Lower thread leaving a bobbin case must be braked by an adjustable pinch against the case's outside. This part makes the pinch.

Datum: the case's axis and open rim; angles run from the tension screw toward the thread, clockwise seen from the closed end. Sizes in mm.

- Case radius: 11.3.
- Fixing: M1.4 screw at −32°, height 8.5, on a flat 12.0 from the axis.
- Tension screw: M1.4 at 0°, height 8.1, its head pressing inward. The case bulges there to 12.05, flat for 2.4, then falls away at R6.
- Thread, up to 0.3 thick, comes out of a 1.4 hole at 38.5°, height 7.6, and leaves past a 2.1 hole at 56°, height 6.2. It must stay guided there.
- Pinch: 0.4 to 1 N, for 15 to 40 gf.
- Room: above height 5, within radius 14.5.
- Needle thread sweeps over it; 100,000 a year.

A pinch of 1 N at most, adjusted by a screw, calls for a soft spring: 0.2 mm spring steel, pierced, blanked and formed from hard strip in a progressive die, then blackened.

From the fixing screw the leaf runs flat, then arches over the bulge at R6.5. Its crest stands 0.2 mm off the case, so that the tension screw can press it further in. Beyond the arch it is straight and touches the case at 47°, between the two thread holes, so only the thread is pinched.

The model shows the leaf as fitted. Formed to that shape, it would rest on the case with none of the 0.4 N needed until thread or screw bent it, and would leave the tension screw loose. So the die is laid out for the free shape: the bend next to the fixing screw 28° instead of 32°, so that the crest springs out against the tension screw, and the arch beyond the crest 52° instead of 47°, so that the end curls in.

Free, the crest then stands 0.21 mm further out than fitted, and the end 0.24 mm. Reckoned as a beam clamped at the fixing screw, the leaf gives 0.145 mm per newton at the tension screw, 2.14 at the pinch, and 0.42 at either for a force at the other. So 2.6 N at the screw and about 0.4 N at the pinch hold it as fitted: 0.145 × 2.6 − 0.42 × 0.4 = 0.21, and 0.42 × 2.6 − 2.14 × 0.4 = 0.24. Each 0.1 mm that the screw goes further in adds about 0.3 N, so its 0.2 mm reaches 1 N.

The end is forked. A 1.2 mm wide prong dips into the exit hole and guides the thread, which leaves through the 0.6 mm fork. The prong's inner bend radius is 0.9 mm, over four thicknesses, as hard strip needs.

Both screw holes are 1.5 mm, for play round M1.4. The blade is widest near the tension screw, where the hole weakens it. Outer corners are rounded R0.3 against snagging.

The model, in CadQuery:

```python
"""Tension leaf, as fitted: x points from the case's axis to the tension screw, z up from the open rim; angles run against the brief's."""

import cadquery as cq
from math import acos, cos, degrees, radians, sin


def turned(x, y, angle):
    """The point (x, y), turned about the body's axis."""
    turn = radians(angle)
    return cq.Vector(x * cos(turn) - y * sin(turn), x * sin(turn) + y * cos(turn), 0)


SKIRT_R = 11.3
HEIGHT = 12.7
PAD_FACE = 12.05
PAD_RELIEF = 0.2
LAND_END = 1.5
FIXING_ANGLE, FIXING_Z, TENSION_Z = 32, 8.5, 8.1  # in line with the pinch, so that the leaf doesn't twist
LEAF_T, ARCH_R, CREST_L = 0.2, 6.5, 2.4
LEAF_ROWS = [(5, 6.9, 10.1), (9.5, 6.5, 11.0), (12.5, 6.4, 9.4), (16.5, 5.6, 9.3)]  # along it, lower edge, upper edge
FORK_AT, FINGER_L = 0.8, 1.7  # past the pinch
FORK_W, PRONG_W, LEAF_CORNER, LEAF_BLEND = 0.6, 1.2, 0.3, 2
PRONG_AT, PRONG_BEND = 1.1, (45, 0.9, 0.35)
LEAF_HOLE = 1.5
ROOT_FREE, ARCH_FREE = -4, 5  # degrees that the die adds to the fitted bends: the root springs out and loads the screw, the arch curls in
CREST = PAD_FACE + PAD_RELIEF
ARCH_CENTRE = cq.Vector(CREST - ARCH_R, CREST_L / 2, 0)
ROOT_CENTRE = turned(ARCH_CENTRE.x, ARCH_CENTRE.y, -FIXING_ANGLE)
LAND_FACE, FLAT_L = ROOT_CENTRE.x + ARCH_R, LAND_END - ROOT_CENTRE.y
RAMP_SLOPE = acos((SKIRT_R - ARCH_R) / ARCH_CENTRE.Length)
ARCH_ANGLE = degrees(ARCH_CENTRE.getAngle(cq.Vector(1, 0, 0)) + RAMP_SLOPE)
RAMP_L = ARCH_CENTRE.Length * sin(RAMP_SLOPE)
ROOT_BEND = (FIXING_ANGLE, ARCH_R, CREST_L)
PRONG_TOP = LEAF_ROWS[-1][1] + PRONG_W
FAR = 30


def bent_line(bends, across):
    """A line along the strip, that far out from its inner face: a straight, then each (angle, inner radius, straight)."""
    start = turned(LAND_FACE + across, LAND_END, FIXING_ANGLE)
    heading = FIXING_ANGLE - 90
    line = cq.Workplane("XY").moveTo(start.x, start.y).polarLine(FLAT_L, heading)
    for angle, radius, length in bends:
        chord = 2 * (radius + across) * sin(radians(angle / 2))
        chord_heading = radians(heading - angle / 2)
        heading -= angle
        line = line.tangentArcPoint((chord * cos(chord_heading), chord * sin(chord_heading))).polarLine(length, heading)
    return line.wire().val()


def bent_strip(bends, height):
    inner, outer = bent_line(bends, 0), bent_line(bends, LEAF_T)
    section = cq.Wire.assembleEdges(
        [
            *inner.Edges(),
            cq.Edge.makeLine(inner.endPoint(), outer.endPoint()),
            *outer.Edges(),
            cq.Edge.makeLine(outer.startPoint(), inner.startPoint()),
        ]
    )
    return cq.Workplane("XY").add(section).toPending().extrude(height)


def radial(angle, z):
    """A plane through the body's axis that faces outward at that angle."""
    out = turned(1, 0, angle)
    return cq.Plane(origin=(0, 0, z), xDir=(-out.y, out.x, 0), normal=(out.x, out.y, 0))


def leaf_outline(start, end, across):
    """The leaf's upper and lower edge from start to end; across gives the place of each length along it."""
    rows = [(start, *LEAF_ROWS[0][1:]), *[(across(along), low, high) for along, low, high in LEAF_ROWS], (end, *LEAF_ROWS[-1][1:])]
    points = [(y, high) for y, _, high in rows] + [(y, low) for y, low, _ in reversed(rows)]
    return cq.Sketch().polygon([*points, points[0]]).vertices("not (<X or >X)").fillet(LEAF_BLEND).reset()


blade = [ROOT_BEND, (ARCH_ANGLE, ARCH_R, RAMP_L + FINGER_L)]
prong = [ROOT_BEND, (ARCH_ANGLE, ARCH_R, RAMP_L + PRONG_AT), PRONG_BEND]
middle = bent_line(blade, LEAF_T / 2)

leaf = bent_strip(blade, HEIGHT).translate((0, 0, PRONG_TOP))  # blade and guide finger
leaf = leaf.union(bent_strip(prong, PRONG_TOP))  # the prong dips into the exit hole
outline = leaf_outline(FAR, -FAR, lambda along: middle.positionAt(along / middle.Length()).y)
leaf = leaf.intersect(cq.Workplane("YZ").placeSketch(outline).extrude(FAR))

# the thread leaves by this fork
fork = (
    cq.Workplane(radial(-ARCH_ANGLE, PRONG_TOP + FORK_W / 2))
    .center(-FORK_AT - FAR / 2, 0)
    .slot2D(FAR, FORK_W)
    .extrude(FAR)
)
leaf = leaf.cut(fork)

for plane, face in [(radial(FIXING_ANGLE, FIXING_Z), LAND_FACE), (radial(0, TENSION_Z), CREST)]:
    leaf = leaf.cut(cq.Workplane(plane).workplane(offset=face + LEAF_T).circle(LEAF_HOLE / 2).extrude(-1))

corners = leaf.edges().filter(lambda edge: abs(edge.Length() - LEAF_T) < 0.001).sort(lambda edge: edge.Center().y).vals()
leaf = leaf.newObject(corners[-2:] + corners[:4]).fillet(LEAF_CORNER)

result = leaf
```
